- Function: one of two equal parts that join a level boom to an upright column in a camera gimbal, one on each side of the tubes.
- Datum: where the two tube axes cross; x rearward, y up, in mm.
- Both tubes are 22 mm across and held in split clamps, whose flat sides lie 14 mm from the tubes' common plane.
- M3 clamp bolts for the boom: (−50, ±14.5) and (−24, ±14.5).
- M3 clamp bolts for the column: (±14.5, 8.5) and (±14.5, −22.5).
- The column carries about 2 kg, centred some 110 mm ahead of it, at up to 2 g.
- Weight counts, since it flies.
- Yearly need: 20.

Eight bolts in one plane and a bending load in that same plane suit a flat plate. The moment is 2 x 2 x 9.81 x 0.11 = 4.3 N·m, so each plate takes about 2.2 N·m.

I cut it by laser from 2 mm 6061-T6. The outline is drawn tightly round the bolts, with 4.5 mm radii at its corners, and comes to about 74 x 46 mm. Standing on edge to the load, it is stressed to only about 5 MPa, even across the lightening holes.

Those are two 14 mm holes, one between each pair of clamps, near the middle of the section where the metal does least. The bolt holes are 3.4 mm, which gives the clamps a little freedom to line up on their tubes before they are tightened. The shape has no handed features, so the same plate fits both sides. It is tumbled and anodised.

The part in FreeCAD (millimetres):

```python
"""Elbow plate. Sketched with X rearward and Y up; the tube axes cross at (97, -16), not at the origin."""

import math
import FreeCAD as App
import Part
from FreeCAD import Vector

PLATE = 2
M3_FREE = 3.4
DRIVE_MOUNT = 17
BIG_CLAMP = (36, 14, 14.5)
ELBOW_CLAMPS = (47, 73)
COLUMN_CLAMPS = (-7.5, -38.5)
ROLL_Y = 64
DRIVE_SEAT = DRIVE_MOUNT + PLATE
BOOM_Z = -PLATE - BIG_CLAMP[1]
COLUMN_Y = ROLL_Y + DRIVE_SEAT + BIG_CLAMP[1]


def belt(*wheels):
    """The outline that runs anticlockwise round circles (x, y, r); a negative r is a hollow corner, 0 a sharp one."""
    def rim(wheel, angle):
        x, y, r = wheel
        return Vector(x + r * math.cos(angle), y + r * math.sin(angle), 0)

    runs = []
    for wheel, after in zip(wheels, wheels[1:] + wheels[:1]):
        (x0, y0, r0), (x1, y1, r1) = wheel, after
        a = math.atan2(y1 - y0, x1 - x0) - math.acos((r0 - r1) / math.hypot(x1 - x0, y1 - y0))
        runs.append((rim(wheel, a), rim(after, a), after, a))
    edges = []
    for (start, end, wheel, a), (following, _, _, b) in zip(runs, runs[1:] + runs[:1]):
        edges.append(Part.LineSegment(start, end).toShape())
        if (following - end).Length > 1e-6:
            turn = (b - a) % (2 * math.pi)
            if wheel[2] < 0:
                turn -= 2 * math.pi
            edges.append(Part.Arc(end, rim(wheel, a + turn / 2), following).toShape())
    return Part.Face(Part.Wire(edges))


def holes(diameter, places):
    """Round cutters through the plate."""
    return [Part.makeCylinder(diameter / 2, PLATE + 2, Vector(x, y, -1)) for x, y in places]


def clamp_holes(size, places):
    return [(x, y) for y in places for x in (size[2], -size[2])]


s, (front, _), (top, low) = BIG_CLAMP[2], ELBOW_CLAMPS, COLUMN_CLAMPS
outline = belt((front, BOOM_Z + s, 4.5), (front, BOOM_Z - s, 4.5), (COLUMN_Y - s, low, 4.5), (COLUMN_Y + s, low, 4.5), (COLUMN_Y + s, BOOM_Z + s, 4.5))
plate = outline.extrude(Vector(0, 0, PLATE))
plate = plate.cut(
    holes(M3_FREE, [(y, BOOM_Z + z) for z, y in clamp_holes(BIG_CLAMP, ELBOW_CLAMPS)] + [(COLUMN_Y + y, z) for y, z in clamp_holes(BIG_CLAMP, COLUMN_CLAMPS)])
    + holes(14, [(sum(ELBOW_CLAMPS) / 2, BOOM_Z), (COLUMN_Y, (top + low) / 2)])
)

result = plate
Part.show(result)
```
